Centre section of a 4 g servo's case, locating motor, sensor and gear axles. Millimetres: x along, y across, z up from the base, origin mid-case.

- Meets covers at z 6.8 and 15.2; their inner rims have rebates 0.65 deep, 0.26 from the outside. The upper ones stop at x ±5.85 and y ±2.15, short of the corners; the lower two are L-shaped, round (10, −4.1) and (−10, 4.1), and end at x ∓5.85 and y ∓1.85. A cable 2.4 wide leaves just under the lower seam at x 10, y 0. Passes a 20.4 × 8.6 cut-out.
- Motor: 6 diameter, face at z 11.1, x −5.82, from below; its nose, 2.2 × 0.5, points upward and its 2.1 pinion passes up to the gears.
- Sensor: 6 diameter, z 9.0 to 11.4, x 5.8, key 1.2 wide to radius 3.8 at −45°; its 1.0 shaft needs a bearing.
- Pins: 1.0 at (1.3, 0) from z 9.7 to 22.7; 0.8 at (−2.84, −0.73) from z 11.35 to 15.85. The upper cover holds their tops, from z 21.45 and 14.6.
- Gears rest at z 12.25, 12.3 and, round the sensor shaft, 13.35; largest 6.9 across.
- Cover pegs: 0.9 × 1.8 at (9, −3.1), (−9, 3.1).
- Screws: 1.0 at (−9.05, −3.15), (9.05, 3.15).
- Board: 6.76 wide, x −2.1 to 9.28, z 6.8 to 7.4.
- 29 N sideways on the larger pin, centred at z 19.3; humid air; 200,000 yearly.

The gear centres depend on how the motor, the sensor and both pins sit to each other, so I seat all four in a single PA6 moulding. A 6.9 mm wheel in an 8.6 mm cut-out leaves, after clearances, walls of about 0.5 mm.

A 0.6 mm deck with its top at z 12 divides it. Above is a well 7.1 mm wide, with bosses that bring the three lowest gears to their heights. Below are the pockets for motor and sensor.

The larger pin takes the side load, so its seat runs 2.55 mm deep in a socket hung from the deck. The upper cover holds the pin's other end and, being nearer the load, takes the larger share; the seat could not hold the pin alone. Both pins are 0.02 mm tight in the deck. The sensor's shaft gets 1.75 mm of bearing above its lead-in. Six crush ribs grip the motor by 0.09 mm on diameter, so the pocket itself can have draft.

One peg hole is round, the other a slot pointing along the line between them, so a small error in pitch doesn't jam the cover. Lips 0.5 mm high enter both covers' rebates. Ribs above the board stop it rising.

The part in CadQuery (millimetres):

```python
"""Middle case."""

import math
import cadquery as cq

CASE_L = 20
CASE_W = 8.2
LOW_SEAM, TOP_SEAM = 6.8, 15.2
CORNER_R, EDGE_R, SEAM_BREAK = 0.5, 0.15, 0.08
DRAFT = 0.5
WALL = 0.6
GEAR_ROOM_W = 7.1
ROOM_R, POST_R = 0.3, 3.45  # inside corners: plain, and round the screws and dowels
LIP_T = 0.28
LIP_H = 0.5
LIP_END_X = 5.7
LIP_END_Y = 2
DOWEL_X = 9
DOWEL_Y = 3.1
DOWEL_D = 0.9
DOWEL_FIT = 0.02
DOWEL_SLOT = 0.16
DOWEL_DEPTH = 2.6
DECK_Z, DECK_T = 12, 0.6  # the gears' deck is sunk in the middle case
RIB_T = 0.5
LEAD_IN, AXLE_LEAD, BORE_LEAD = 0.1, 0.15, 0.2  # chamfers; those of an axle and its hole add up to 0.25 or more
OUT_X = 5.8
CENTRES_A = 4.5  # output to pin A
CENTRES_B, ANGLE_B = 4.2, 10  # pin A to pin B, which lies toward -y
OUTPUT = cq.Vector(OUT_X, 0)
PIN_A = OUTPUT - cq.Vector(CENTRES_A, 0)
PIN_B = PIN_A - cq.Vector(CENTRES_B * math.cos(math.radians(ANGLE_B)), CENTRES_B * math.sin(math.radians(ANGLE_B)))
MODULE, PINION, WHEEL = 0.15, 8, 33  # motor to gear 1
AXLE_PLAY = 0.02
WHEEL_GAP = 0.3
GEAR_2_WHEEL = 0.8
GEAR_1_Z, GEAR_2_Z = 12.3, 12.25  # they stand on bosses of the deck
GEAR_3_Z = GEAR_2_Z + GEAR_2_WHEEL + WHEEL_GAP
PIN_A_D, PIN_A_FOOT, PIN_A_SOCKET_D = 1, 9.7, 2.6
PIN_B_D, PIN_B_FOOT, PIN_B_SOCKET_D = 0.8, 11.35, 2
PIN_FIT = 0.02
CENTRES_MOTOR = MODULE * (PINION + WHEEL) / 2  # pin B to the motor
MOTOR = cq.Vector(PIN_B.x - math.sqrt(CENTRES_MOTOR**2 - PIN_B.y**2), 0)
MOTOR_D = 6
MOTOR_FACE = 11.1
MOTOR_MOUTH = 6.2
CRUSH_RIBS, CRUSH_R, CRUSH_LEAD, MOTOR_GRIP = 6, 0.25, 0.5, 0.09  # ribs that grip the can
MOTOR_SEAT_D, PINION_HOLE = 4.4, 2.4
MOTOR_END_X = -3.4  # the case is closed round the motor up to here
CORE_HOLE, CORE_HOLE_AT = 1, (-8.8, 2.9)  # cores out the corner that has no screw
POT_D, POT_H, POT_PLAY = 6, 2.4, 0.12
POT_KEY_W, POT_KEY_R, POT_KEY_ANGLE = 1.2, 3.8, -45
POT_SHAFT = 1
POT_BOSS_D = 2.6  # the shaft's bearing on the deck
POT_FACE = DECK_Z - DECK_T
POT_END_X = 3.2  # the case is closed round the potentiometer from here
BOARD_T = 0.6
BOARD_RIBS_X, BOARD_RIB_Y = (-0.3, 3.9), 2.9
SCREW_X = 9.05
SCREW_Y = 3.15
SCREW_CLEAR = 1.1
LEAN = math.tan(math.radians(DRAFT))


def level(z):
    return cq.Workplane("XY", origin=(0, 0, z))


def screw_place(side):
    return (side * SCREW_X, side * SCREW_Y)


def dowel_place(side):
    return (side * DOWEL_X, -side * DOWEL_Y)


def dowel_mouth(side):
    """Selects the edges round the mouth of a dowel hole."""
    x, y = dowel_place(side)
    reach = 0.6
    return cq.selectors.BoxSelector(
        (x - reach, y - reach, TOP_SEAM - 0.05), (x + reach, y + reach, TOP_SEAM + 0.05), boundingbox=True
    )


def rounded_rect(length, width, r):
    return cq.Sketch().rect(length, width).vertices().fillet(r).reset()


def room_outline():
    """The inside of the case under the deck; the two corners with screws are filled."""
    return (
        cq.Sketch()
        .rect(CASE_L - 2 * WALL, CASE_W - 2 * WALL)
        .vertices("(>X and >Y) or (<X and <Y)")
        .fillet(POST_R)
        .reset()
        .vertices("(>X and <Y) or (<X and >Y)")
        .fillet(ROOM_R)
        .reset()
    )


def gear_room_outline():
    """The room for the gears; all four corners are filled, for the screws and the dowels."""
    return rounded_rect(CASE_L - 2 * WALL, GEAR_ROOM_W, POST_R)


def lap_outline(seam, play=0.0, end_play=0.0):
    """The outside of a seam's lips (two L-shaped ones below, four straight ones above), or with play, of the rebate that takes them."""
    inset = WALL - LIP_T - play
    x = LIP_END_X + end_play + CASE_W / 2
    y = end_play + CASE_W / 2 + (LIP_END_Y if seam == TOP_SEAM else -LIP_END_Y)
    corners = [(x, y), (-x, -y)] + [(x, -y), (-x, y)] * (seam == TOP_SEAM)
    return (
        rounded_rect(CASE_L - 2 * inset, CASE_W - 2 * inset, ROOM_R)
        .push(corners)
        .rect(CASE_W, CASE_W, mode="s")
        .reset()
    )


def relieved_boss(at, d, wheel_at, wheel_room):
    """A round boss, cut back for the wheel on the next axis."""
    return (
        cq.Sketch()
        .push([(at.x, at.y)])
        .circle(d / 2)
        .reset()
        .push([(wheel_at.x, wheel_at.y)])
        .circle(wheel_room / 2, mode="s")
        .reset()
    )


def chamfered_hole(d, depth, lead_in=LEAD_IN):
    """A hole from z = 0 upward with a chamfered mouth, to be subtracted."""
    return (
        cq.Workplane("XZ")
        .polyline([(0, 0), (d / 2 + lead_in, 0), (d / 2, lead_in), (d / 2, depth), (0, depth)])
        .close()
        .revolve(360, (0, 0, 0), (0, 1, 0))
    )


def board_rib(x, y):
    """One of four ribs on the long walls, above the board; they stop it rising."""
    height = TOP_SEAM - LOW_SEAM
    return (
        cq.Workplane("XY", origin=(x, y, LOW_SEAM + BOARD_T))
        .rect(RIB_T, 2 * WALL)
        .workplane(offset=height)
        .rect(RIB_T + 2 * height * LEAN, 2 * WALL + 2 * height * LEAN)
        .loft(ruled=True)
    )


room_floor = (
    room_outline()
    .push([(MOTOR_END_X - CASE_L / 2, 0)])
    .rect(CASE_L, CASE_L, mode="s")
    .reset()
    .push([(MOTOR.x, MOTOR.y)])
    .circle(MOTOR_D / 2 + WALL, mode="s")
    .reset()
)
room = (
    level(LOW_SEAM)
    .placeSketch(room_floor)
    .extrude(POT_FACE - LOW_SEAM, taper=DRAFT)
    .edges(">Z")
    .fillet(EDGE_R)
)
# The potentiometer's pocket and the sockets of both pins hang from the deck
pot_wall = (
    cq.Sketch()
    .push([(POT_END_X + CASE_L / 2, 0)])
    .rect(CASE_L, CASE_L)
    .reset()
    .push([(OUTPUT.x, OUTPUT.y)])
    .circle(POT_D / 2 + WALL)
    .reset()
    .clean()
)
room = room.cut(level(POT_FACE - POT_H).placeSketch(pot_wall).extrude(POT_H))
for at, foot, socket_d in ((PIN_A, PIN_A_FOOT, PIN_A_SOCKET_D), (PIN_B, PIN_B_FOOT, PIN_B_SOCKET_D)):
    room = room.cut(
        level(foot - WALL).moveTo(at.x, at.y).circle(socket_d / 2).extrude(DECK_Z - foot + WALL)
    )
for x in BOARD_RIBS_X:
    for side in (-1, 1):
        room = room.cut(board_rib(x, side * (BOARD_RIB_Y + WALL)))

case = (
    level(LOW_SEAM)
    .placeSketch(rounded_rect(CASE_L, CASE_W, CORNER_R))
    .extrude(TOP_SEAM - LOW_SEAM, taper=DRAFT)
    .edges(">Z")
    .chamfer(SEAM_BREAK)
)
# Lips at both seams, with a lead-in outside
for seam, way, width in ((TOP_SEAM, 1, GEAR_ROOM_W), (LOW_SEAM, -1, CASE_W - 2 * WALL)):
    lips = (
        level(seam)
        .placeSketch(lap_outline(seam))
        .extrude(way * LIP_H)
        .edges(">Z" if way > 0 else "<Z")
        .chamfer(LEAD_IN)
        .cut(level(seam).placeSketch(rounded_rect(CASE_L - 2 * WALL, width, ROOM_R)).extrude(way * LIP_H))
    )
    case = case.union(lips)
# The well for the gears, and the bosses on which gears 1, 2 and 3 stand
case = case.cut(
    level(DECK_Z)
    .placeSketch(gear_room_outline())
    .extrude(TOP_SEAM - DECK_Z)
    .edges("<Z")
    .fillet(EDGE_R)
)
case = case.union(
    level(DECK_Z).moveTo(PIN_A.x, PIN_A.y).circle(PIN_A_SOCKET_D / 2).extrude(GEAR_2_Z - DECK_Z)
)
for at, d, z in ((PIN_B, PIN_B_SOCKET_D, GEAR_1_Z), (OUTPUT, POT_BOSS_D, GEAR_3_Z)):
    case = case.union(level(DECK_Z).placeSketch(relieved_boss(at, d, PIN_A, GEAR_ROOM_W)).extrude(z - DECK_Z))
case = case.cut(room)
# Motor pocket with its shoulder, the way for the pinion, and the crush ribs
case = case.cut(
    cq.Workplane("XZ", origin=(MOTOR.x, 0, 0))
    .polyline([
        (0, LOW_SEAM), (MOTOR_MOUTH / 2, LOW_SEAM), (MOTOR_MOUTH / 2 - (MOTOR_FACE - LOW_SEAM) * LEAN, MOTOR_FACE),
        (MOTOR_SEAT_D / 2, MOTOR_FACE), (MOTOR_SEAT_D / 2, POT_FACE), (PINION_HOLE / 2, POT_FACE),
        (PINION_HOLE / 2, DECK_Z), (0, DECK_Z),
    ])
    .close()
    .revolve(360, (0, 0, 0), (0, 1, 0))
)
crush_rib = (
    cq.Workplane("XZ")
    .polyline([
        (0, 0), (CRUSH_R / 4, 0), (CRUSH_R, CRUSH_LEAD),
        (CRUSH_R, MOTOR_FACE - LOW_SEAM), (0, MOTOR_FACE - LOW_SEAM),
    ])
    .close()
    .revolve(360, (0, 0, 0), (0, 1, 0))
    .val()
)
case = case.union(
    cq.Workplane("XY", origin=(MOTOR.x, 0, LOW_SEAM))
    .polarArray((MOTOR_D - MOTOR_GRIP) / 2 + CRUSH_R, 0, 360, CRUSH_RIBS)
    .eachpoint(lambda place: crush_rib.moved(place), True)
)
# Keyed pocket of the potentiometer, and the bearing of its shaft
case = case.cut(chamfered_hole(POT_D + POT_PLAY, POT_H, 2 * LEAD_IN).translate((OUT_X, 0, POT_FACE - POT_H)))
case = case.cut(
    cq.Workplane("XY")
    .box(POT_KEY_R + POT_PLAY, POT_KEY_W + POT_PLAY, POT_H, centered=(False, True, False))
    .rotate((0, 0, 0), (0, 0, 1), POT_KEY_ANGLE)
    .translate((OUT_X, 0, POT_FACE - POT_H))
)
case = case.cut(
    chamfered_hole(POT_SHAFT + AXLE_PLAY, GEAR_3_Z - POT_FACE, BORE_LEAD).translate((OUT_X, 0, POT_FACE))
)
# Pin seats, dowel holes and screw ways
for at, d, foot, top, lead_in in (
    (PIN_A, PIN_A_D, PIN_A_FOOT, GEAR_2_Z, AXLE_LEAD),
    (PIN_B, PIN_B_D, PIN_B_FOOT, GEAR_1_Z, LEAD_IN),
):
    case = case.cut(
        chamfered_hole(d - PIN_FIT, top - foot, lead_in)
        .rotate((0, 0, 0), (1, 0, 0), 180)
        .translate((at.x, at.y, top))
    )
case = case.cut(
    level(TOP_SEAM)
    .pushPoints([dowel_place(1)])
    .circle((DOWEL_D - DOWEL_FIT) / 2)
    .pushPoints([dowel_place(-1)])
    .slot2D(DOWEL_D + DOWEL_SLOT, DOWEL_D - DOWEL_FIT, -math.degrees(math.atan2(DOWEL_Y, DOWEL_X)))
    .extrude(-DOWEL_DEPTH)
)
case = case.edges(dowel_mouth(1) + dowel_mouth(-1)).chamfer(LEAD_IN)
case = case.cut(
    level(LOW_SEAM)
    .pushPoints([screw_place(side) for side in (-1, 1)])
    .circle(SCREW_CLEAR / 2 + (TOP_SEAM - LOW_SEAM) * LEAN)
    .extrude(TOP_SEAM - LOW_SEAM, taper=DRAFT)
)
case = case.cut(
    level(LOW_SEAM).pushPoints([CORE_HOLE_AT]).circle(CORE_HOLE / 2).extrude(POT_FACE - LOW_SEAM, taper=DRAFT)
)

result = case
```
